- Needed: 2,000 a year, cheaply, from a shop that doesn't work carbon fibre.
- The part closes the frame of a guarded four-rotor drone from below. Datum: its centre, x right, y forward, mm.
- Six standoffs stand on it, with M3 threads at (±4, ±53.7) and (±49, 0). Two guard halves rest on it too, each with one more M3 thread, at (±73.3, 0).
- A video transmitter, 33 mm square, sits on top in the middle, with M2 threads on a 25.5 mm square. Units with a 20 mm square must fit as well.
- Propellers of 45 mm radius turn above it round (±53.7, ±53.7), and must come out downward past it.
- A foam pad 51 mm wide under the middle takes the landing: 78 N in all, 16 N from each standoff at the nose, where the action camera adds weight.

The four propeller openings leave a star, so that is the shape: limbs to the nose, the tail and both sides, with hollow flanks that stay 1 mm or more outside the blades' circles.

I rout it from 2 mm phenolic laminate, which is cheap and needs no finishing. The landing load bends the nose limb most, beside its hexagonal opening. Two standoffs bring 32 N with a lever of 19 mm, on 13.4 mm of net width: 32 × 19 / (13.4 × 2² / 6) = 68 MPa. The laminate stands about 100 MPa, so a 2 mm sheet is enough, but I wouldn't go thinner.

Eight 3.2 mm holes take the standoff and guard screws. The M2 holes cover the 25.5 and 20 mm squares, and the larger square again, turned by 45°. The other openings take out mass.

The part in FreeCAD (millimetres):

```python
"""Bottom plate."""

import math
import FreeCAD as App
import Part
from FreeCAD import Vector

WHEELBASE = 152
ARM = WHEELBASE / 2
MOTOR_XY = ARM / math.sqrt(2)
M2_CLEAR = 2.2
M3_CLEAR = 3.2
BOTTOM_T = 2
SIDE_POST_X, END_POST_X, TIP_X = 49, 4, 73.3
SIDE_POSTS = [(x * SIDE_POST_X, 0) for x in (1, -1)]
TAIL_POSTS = [(x * END_POST_X, -MOTOR_XY) for x in (1, -1)]
NOSE_POSTS = [(x * END_POST_X, MOTOR_XY) for x in (1, -1)]
POSTS = SIDE_POSTS + TAIL_POSTS + NOSE_POSTS
TIPS = [(x * TIP_X, 0) for x in (1, -1)]
STACK_PITCH, SMALL_STACK_PITCH = 25.5, 20  # the two standard M2 patterns of flight boards
CORNERS = [(1, 1), (-1, 1), (-1, -1), (1, -1)]
STACK = [(x * STACK_PITCH / 2, y * STACK_PITCH / 2) for x, y in CORNERS]
SMALL_STACK = [(x * SMALL_STACK_PITCH / 2, y * SMALL_STACK_PITCH / 2) for x, y in CORNERS]
STAR_WAIST, STAR_TIP_R, STAR_END_R = (52.2, 50.5, -44), 4.2, 3.2
STAR_HEX_R, STAR_NOSE_HEX = 5.5, (32.5, 5)
STAR_SIDE_VENT = [(19, -8.3, 1), (36, 0, 1), (19, 8.3, 1), (19, 4, 1), (18, 0, -3), (19, -4, 1)]
STAR_END_VENT = [(2.4, 16.5, 1), (12, 16.5, 1), (7.5, 24.5, 1), (2.4, 24.5, 1)]
STAR_TAIL_VENT, STAR_TAIL_HOLE_Y = [(2.6, -42, 0.9), (0, -35.8, 0.9), (-2.6, -42, 0.9)], -33.5


def polar(r, angle):
    return r * math.cos(math.radians(angle)), r * math.sin(math.radians(angle))


def turned(x, y, angle):
    c, s = polar(1, angle)
    return x * c - y * s, x * s + y * c


def flipped(points):
    """The same outline on the left side."""
    return [(-x, *rest) for x, *rest in reversed(points)]


def symmetric(half):
    """A whole outline from its right half."""
    return half + flipped([p for p in half if p[0]])


def joined(arcs):
    """The face inside arcs (start, middle, end) and the straight lines between them."""
    edges = []
    for (start, middle, end), following in zip(arcs, arcs[1:] + arcs[:1]):
        if (end - start).Length > 1e-6:
            edges.append(Part.Arc(start, middle, end).toShape())
        if (following[0] - end).Length > 1e-6:
            edges.append(Part.LineSegment(end, following[0]).toShape())
    return Part.Face(Part.Wire(edges))


def rounded(corners):
    """A polygon of corners (x, y, radius)."""
    points, arcs = [Vector(x, y, 0) for x, y, _ in corners], []
    for k, (point, (_, _, r)) in enumerate(zip(points, corners)):
        back, on = (points[k - 1] - point).normalize(), (points[(k + 1) % len(points)] - point).normalize()
        half = math.acos(back.dot(on)) / 2
        leg = r / math.tan(half)
        arcs.append((point + back * leg, point + (back + on).normalize() * (r / math.sin(half) - r), point + on * leg))
    return joined(arcs)


def belt(circles):
    """The outline that runs anticlockwise round circles (x, y, radius); a negative radius is a hollow."""
    normals = [math.atan2(y1 - y0, x1 - x0) - math.acos((r0 - r1) / math.hypot(x1 - x0, y1 - y0)) for (x0, y0, r0), (x1, y1, r1) in zip(circles, circles[1:] + circles[:1])]
    arcs = []
    for k, (x, y, r) in enumerate(circles):
        sweep = math.copysign((math.copysign(1, r) * (normals[k] - normals[k - 1])) % math.tau, r)
        arcs.append(tuple(Vector(x + r * math.cos(a), y + r * math.sin(a), 0) for a in (normals[k - 1], normals[k - 1] + sweep / 2, normals[k])))
    return joined(arcs)


def hexagon(r, corner, y=0):
    return rounded([(polar(r, a)[0], y + polar(r, a)[1], corner) for a in range(30, 390, 60)])


CROSS_STACK = [turned(x, y, 45) for x, y in STACK]

x, y, r = STAR_WAIST
outline = [(*TAIL_POSTS[0], STAR_END_R), (x, -y, r), (*TIPS[0], STAR_TIP_R), STAR_WAIST, (*NOSE_POSTS[0], STAR_END_R)]
plate = belt(symmetric(outline)).extrude(Vector(0, 0, BOTTOM_T))

vents = [hexagon(STAR_HEX_R, 1), hexagon(STAR_NOSE_HEX[1], 1, STAR_NOSE_HEX[0]), rounded(STAR_TAIL_VENT)]
for angle in (0, 180):
    for vent in (belt(STAR_SIDE_VENT), rounded(STAR_END_VENT), rounded(flipped(STAR_END_VENT))):
        vents.append(vent.rotated(Vector(0, 0, 0), Vector(0, 0, 1), angle))
plate = plate.cut([vent.extrude(Vector(0, 0, BOTTOM_T)) for vent in vents])

holes = []
for places, d in ((POSTS + TIPS, M3_CLEAR), (STACK + SMALL_STACK + CROSS_STACK + [(0, STAR_TAIL_HOLE_Y)], M2_CLEAR)):
    for x, y in places:
        holes.append(Part.makeCylinder(d / 2, BOTTOM_T, Vector(x, y, 0)))
plate = plate.cut(holes)

result = plate
Part.show(result)
```
